The wall of a fan's pressure chamber, between two level decks 245 mm apart. It keeps air under treatment, at about 200 Pa, from leaking out before it reaches the outlet at the top.

Datum: chamber axis and the lower deck's top face; angles from the rear.
- Below, the wall stands on the deck in sealant. Above, a foam ring 6 mm thick, from 169.5 to 178 mm radius, is glued under the upper deck and wants about 2 mm of squeeze.
- Cable glands inside reach a radius of 172 mm. Four frame posts outside begin at 177.3.
- At the rear, service staff unscrew two tubes through an opening at least 120 mm wide and 75 high, centred 177 mm up.
- Its lid is held by M4 screws at ±26.5 degrees, 147 and 207 mm up, worked from outside.
- The air may carry ozone.
- 300 a year.

Glands and posts leave a ring only 5 mm wide, so the wall must be thin and round. A strip of 1 mm aluminium is laser-cut flat, rolled and welded along one seam. The outside radius is 176.5 mm, 0.8 mm inside the posts, and the inside clears the glands by 3.5.

Pressure decides nothing: 200 Pa × 176 / 1 gives 0.035 MPa in the wall. Aluminium bears ozone without a coating.

The height is 241 mm. The foam's lower face lies at 239, so the edge sinks in by the 2 mm asked for. The opening spans 46 degrees, about 138 mm across, and is 84 mm high. One millimetre is too thin for an M4 thread, so the four lid holes are 5.4 mm for pressed-in nuts.

The part in FreeCAD (millimetres):

```python
"""Drum."""

import math
import FreeCAD as App
import Part
from FreeCAD import Vector

CASTOR_H = 80  # total height, floor to plate top
CHASSIS_T = 4
CHASSIS_TOP = CASTOR_H + CHASSIS_T
BASE_POST = 155
TOWER_POST = 245
DECK_T = 3
BASE_DECK = CHASSIS_TOP + BASE_POST  # undersides of the decks
FILTER_DECK = BASE_DECK + DECK_T + BASE_POST
FAN_DECK = FILTER_DECK + DECK_T + TOWER_POST
THIN_T = 1
FAN_Z = FAN_DECK + DECK_T
DRUM_R = 176.5
DRUM_H = TOWER_POST - 4  # its upper edge sinks 2 into its seal; the lower one stands on the deck in a bead of sealant, left out
TUBE_Z = 825
HATCH_Z = TUBE_Z - FAN_Z  # middle of the opening, above the lower deck; the tubes are unscrewed and the ozone catalyst over them is cleaned through it
HATCH_WAY = (46, 84)  # degrees and height
CLINCH_HOLE = {3: 4.2, 4: 5.4, 6: 8.7}


def sin(a):
    return math.sin(math.radians(a))


def cos(a):
    return math.cos(math.radians(a))


def corners(x, y, x0=0, y0=0):
    return [(x0 + x, y0 + y), (x0 - x, y0 + y), (x0 - x, y0 - y), (x0 + x, y0 - y)]


def facing(r, a, z):
    """A place at radius r round the chamber's axis, a degrees from the rear (-y) toward +x, and the direction outward."""
    return Vector(r * sin(a), -r * cos(a), z), Vector(sin(a), -cos(a), 0)


HATCH_SCREWS = corners(26.5, 30, 0, HATCH_Z)  # angle and height


def drum_patch(inner, outer, degrees, height):
    """A part of a tube, centred on the hatch."""
    base = Vector(0, 0, HATCH_Z - height / 2)
    patch = Part.makeCylinder(outer, height, base, Vector(0, 0, 1), degrees)
    patch = patch.cut(Part.makeCylinder(inner, height, base))
    patch.rotate(Vector(0, 0, 0), Vector(0, 0, 1), -90 - degrees / 2)
    return patch


# the fan's pressure chamber
drum = Part.makeCylinder(DRUM_R, DRUM_H).cut(Part.makeCylinder(DRUM_R - THIN_T, DRUM_H))
drum = drum.cut(drum_patch(DRUM_R - 2 * THIN_T, DRUM_R + THIN_T, *HATCH_WAY))
for a, z in HATCH_SCREWS:
    place, outward = facing(DRUM_R - 2 * THIN_T, a, z)
    drum = drum.cut(Part.makeCylinder(CLINCH_HOLE[4] / 2, 3 * THIN_T, place, outward))

result = drum
Part.show(result)
```
